The moving finger of a powered hook is fixed to this part, which swings it open by 65 degrees. Angles are for the closed hook, from the pivot, anticlockwise, with 90 degrees toward the fingertips.
- Pivot: a pressed-in bush, 7 mm outside and 12 mm long. The room is 13 mm wide.
- Pinion: module 1, 12 teeth, profile shift +0.3, 21 mm away at -101 degrees. Opening turns the part clockwise.
- Torque: 9 N m, so 600 N on a tooth.
- Finger: stands on a 6 mm stud that enters 6.4 mm deep from a seat 11 mm above the pivot and 3 mm to its left. A 2.5 mm pin crosses the stud 4 mm below the seat.
- Two rubber wipers at 0 and 160 degrees must rub on a round surface of radius 12.5, to keep the grease in. Their faces are flat, 4 mm wide, and squeezed by 0.2 mm.
- Damp outside the wipers.
- Make 150 a year.

Gear, hub and finger mount share one small piece, so that 9 N m passes through no joint but the stud. It is turned and hobbed as a full wheel of 30 teeth in 16MnCr5, trimmed, drilled, case-hardened and nickel-plated. Then the bore is ground.

Over the travel the pinion meets it from -101 to -36 degrees. I keep teeth from about -112 to -19 degrees, roughly one spare tooth at each end. They are 12.6 mm wide, which leaves 0.2 mm a side in the room.

The rest is cut back to a hub of radius 12.5, the surface that the wipers need. Beside it a boss rises to the finger's seat, 11 mm above the pivot. Its corner is rounded so that it stays inside the gear's root circle and the hob passes over it. The stud's hole is 6.7 mm deep, and its floor must be milled flat: that leaves 0.8 mm of metal over the bush, where a drill's point would leave only 0.2 mm. A cross hole takes the pin with a slight press.

The seat's flat and its rounded edge end the hub's round surface at 61 degrees, but at full opening the wiper at 0 degrees has its middle at 65 degrees on the part. It then rests on the edge of the flat, which still presses into it by over 0.15 mm and keeps the grease in. A sharp edge would scrape the rubber, so it is rounded to 0.5 mm.

The part in OpenSCAD (millimetres):

```openscad
/* Finger sector. */

$fn = 192;
eps = 0.01;

PRESS = 0.02;
LEAD_IN = 0.3;
BACKLASH = 0.04;                       // off each gear's teeth
GRIP_Y = -3;
FINGER_SPREAD = 8;

FINGER_SECTOR = [1, 30, -0.3];         // module, count, shift
PIVOT_AT = [8, 61];
CHASSIS_TOP = 72;
SECTOR_ROOM = 6.5;
STUD_ON_SECTOR = [GRIP_Y + FINGER_SPREAD - PIVOT_AT[0], CHASSIS_TOP - PIVOT_AT[1]];
STUD_D = 6;
STUD_PIN_D = 2.5;
STUD_PIN = 2.4;
STUD_SEAT = 6.4;                       // how deep the finger's stud goes in below its seat
SECTOR_HUB_R = 12.5;

function polar(r, degrees) = r * [cos(degrees), sin(degrees)];

function tip_d(gear) = gear[0] * (gear[1] + 2 + 2 * gear[2]);

// Points along the arc from a through b to c.
function arc(a, b, c, steps = 12) =
    let (
        d = 2 * (a.x * (b.y - c.y) + b.x * (c.y - a.y) + c.x * (a.y - b.y)),
        centre = [
            (a * a) * (b.y - c.y) + (b * b) * (c.y - a.y) + (c * c) * (a.y - b.y),
            (a * a) * (c.x - b.x) + (b * b) * (a.x - c.x) + (c * c) * (b.x - a.x)
        ] / d,
        u = a - centre,
        v = c - centre,
        start = atan2(u.y, u.x),
        sweep = atan2(u.x * v.y - u.y * v.x, u * v)
    )
    [for (i = [0:steps]) centre + polar(norm(u), start + sweep * i / steps)];

// A drilled hole along +z; mouth is the diameter of its 90 degree countersink or lead-in.
module hole(d, depth, mouth) {
    cylinder(d = d, h = depth);
    translate([0, 0, -eps])
        cylinder(r1 = mouth / 2 + eps, r2 = d / 2, h = (mouth - d) / 2 + eps);
}

// The gaps of 20 degree involute teeth, with a tooth on +x.
module tooth_gaps(gear, low, high) {
    count = gear[1];
    angle = 20;
    pitch_r = gear[0] * count / 2;
    base = pitch_r * cos(angle);
    root = pitch_r + gear[0] * (gear[2] - 1.25);
    tip = tip_d(gear) / 2 + 0.05 * gear[0];
    thick = gear[0] * (PI / 2 + 2 * gear[2] * tan(angle)) - BACKLASH;
    start = max(base, root);

    function flank(r, side) =
        let (
            roll = acos(min(base / r, 1)),
            half_tooth = (thick / (2 * pitch_r) + tan(angle) - tan(roll)) * 180 / PI - angle + roll
        )
        polar(r, 180 / count + side * (180 / count - half_tooth));

    middle = start + (tip - start) * 0.45;
    gap = concat(
        arc(flank(tip, -1), flank(middle, -1), flank(start, -1)),
        [flank(root, -1), flank(root, 1)],
        arc(flank(start, 1), flank(middle, 1), flank(tip, 1)),
        [polar(tip + 1, 180 / count)]
    );

    translate([0, 0, low])
        linear_extrude(high - low)
            for (k = [0:count - 1])
                rotate(360 * k / count) polygon(gap);
}

module gear_blank(gear, low, high, bore, edge = 0.2) {
    r = tip_d(gear) / 2;
    b = bore / 2;
    rotate_extrude()
        polygon([
            [r - edge, low], [r, low + edge], [r, high - edge], [r - edge, high],
            [b + edge, high], [b, high - edge], [b, low + edge], [b + edge, low]
        ]);
}

module finger_sector_blank() {
    gear_blank(FINGER_SECTOR, 0.2 - SECTOR_ROOM, SECTOR_ROOM - 0.2, 7);
}

module finger_sector_shape() {
    top = STUD_ON_SECTOR.y;
    offset(r = 0.5) offset(delta = -0.5)   // a wiper rests on this edge at full opening
        difference() {
            union() {
                offset(r = -3.2) offset(delta = 3.2) {
                    circle(SECTOR_HUB_R);
                    polygon([[0, 0], [22, -7.5], [22, -22], [-9, -22]]);
                }
                // the stud's boss stays inside the root circle, clear of the hob
                hull() {
                    polygon([[-9, 0], [0, 0], [0, top]]);
                    translate([-7, top - 2]) circle(2);
                }
            }
            translate([-20, top]) square([40, 10]);
        }
}

module finger_sector_body() {
    x = STUD_ON_SECTOR.x;
    top = STUD_ON_SECTOR.y;
    difference() {
        intersection() {
            finger_sector_blank();
            linear_extrude(16, center = true) finger_sector_shape();
        }
        translate([x, top, 0])
            rotate([90, 0, 0])
                hole(STUD_D, STUD_SEAT + 0.3, STUD_D + 2 * LEAD_IN);
        translate([x, top - STUD_SEAT + STUD_PIN, -8])
            cylinder(d = STUD_PIN_D - PRESS, h = 16);
    }
}

difference() {
    finger_sector_body();
    tooth_gaps(FINGER_SECTOR, -SECTOR_ROOM, SECTOR_ROOM);
}
```
